Behind our robot's base, plugs and cable tails stand where knees and trolleys can hit them. Please design the guard that screens them from behind and round both rear corners.

It fixes to the edge of the pedestal's top plate, which is 25 mm thick and 414 mm wide, with rear corners of 20 mm radius. Datum: the middle of the rear edge, at the plate's underside. M6 threads sit 12.5 mm up: three in the rear edge at -150, 0 and +150 mm, and one in each side edge, 112 mm forward.

The sockets' centres are 181 mm above the datum, and their plugs turn downward. Screen them up to there. An air union, centred 205 mm up and 22 mm across, must stay reachable from behind. The connector plate is 114 mm forward of the rear edge. Keep that space free for plugs.

Workshop air with coolant mist. 300 a year.

The guard has to wrap three edges of a plate and take knocks, so one U of sheet does it without a weld. It is laser-cut from 1.9 mm mild steel, bent twice on the brake and painted.

- **Height, 185 mm:** 25 mm overlaps the plate's edge and takes the screws. The top ends 4 mm above the sockets' centres and 9 mm below the air union.
- **Width, 414 mm inside:** it sits directly on the plate's side edges, so all the space behind the connectors stays free.
- **Bends, 14 mm inside radius:** this is less than the plate's 20 mm corners, so the bends stand clear of them and the flat faces seat.
- **Returns, 130 mm:** they run 18 mm past the side screws. Those screws keep the open ends from springing outward when knocked.
- **Five 6.6 mm holes** for the M6 screws are cut in the flat.
- **Upper front corners, 15 mm radius:** left square, both returns would end in a sharp point of 1.9 mm sheet, where knees pass and hands reach in for the plugs. The rounding is cut in the flat and starts 115 mm forward of the rear edge, so the 114 mm of plug space keeps its full screen. All edges are deburred before painting.

The model, in FreeCAD:

```python
"""Guard. It shields the plugs at the base. The inner face of its rear wall stands on x = 0, and its returns run forward along X."""

import FreeCAD as App
import Part
from FreeCAD import Vector

TOP_T = 25
TOP_L = 414
GUARD_T, GUARD_R, GUARD_H, GUARD_RETURN = 1.9, 14, 185, 130
GUARD_SCREW_Y, GUARD_SCREW_BACK = (-150, 0, 150), 112
GUARD_CORNER = 15  # radius of the returns' upper front corners, where knees pass and hands reach in
X, Y = Vector(1, 0, 0), Vector(0, 1, 0)
CLEAR = {3: 3.4, 4: 4.5, 5: 5.5, 6: 6.6, 8: 9, 10: 11, 12: 13.5, 16: 17.5}


def rounded_block(x, width, radius):
    """A block from x to the front of the returns, with its two upright rear edges rounded."""
    block = Part.makeBox(GUARD_RETURN - x, width, GUARD_H, Vector(x, -width / 2, 0))
    rear = [e for e in block.Edges
            if abs(e.CenterOfMass.x - x) < 1e-4 and abs(e.CenterOfMass.z - GUARD_H / 2) < 1e-4]
    return block.makeFillet(radius, rear)


GUARD_W = TOP_L

guard = rounded_block(-GUARD_T, GUARD_W + 2 * GUARD_T, GUARD_R + GUARD_T)
guard = guard.cut(rounded_block(0, GUARD_W, GUARD_R))

corners = [e for e in guard.Edges
           if abs(e.CenterOfMass.x - GUARD_RETURN) < 1e-4 and abs(e.CenterOfMass.z - GUARD_H) < 1e-4]
guard = guard.makeFillet(GUARD_CORNER, corners)

holes = [Part.makeCylinder(CLEAR[6] / 2, GUARD_T, Vector(0, y, TOP_T / 2), X * -1) for y in GUARD_SCREW_Y]
for side in (1, -1):
    holes.append(Part.makeCylinder(CLEAR[6] / 2, GUARD_T,
                                   Vector(GUARD_SCREW_BACK, side * TOP_L / 2, TOP_T / 2), Y * side))
guard = guard.cut(holes)

result = guard
Part.show(result)
```
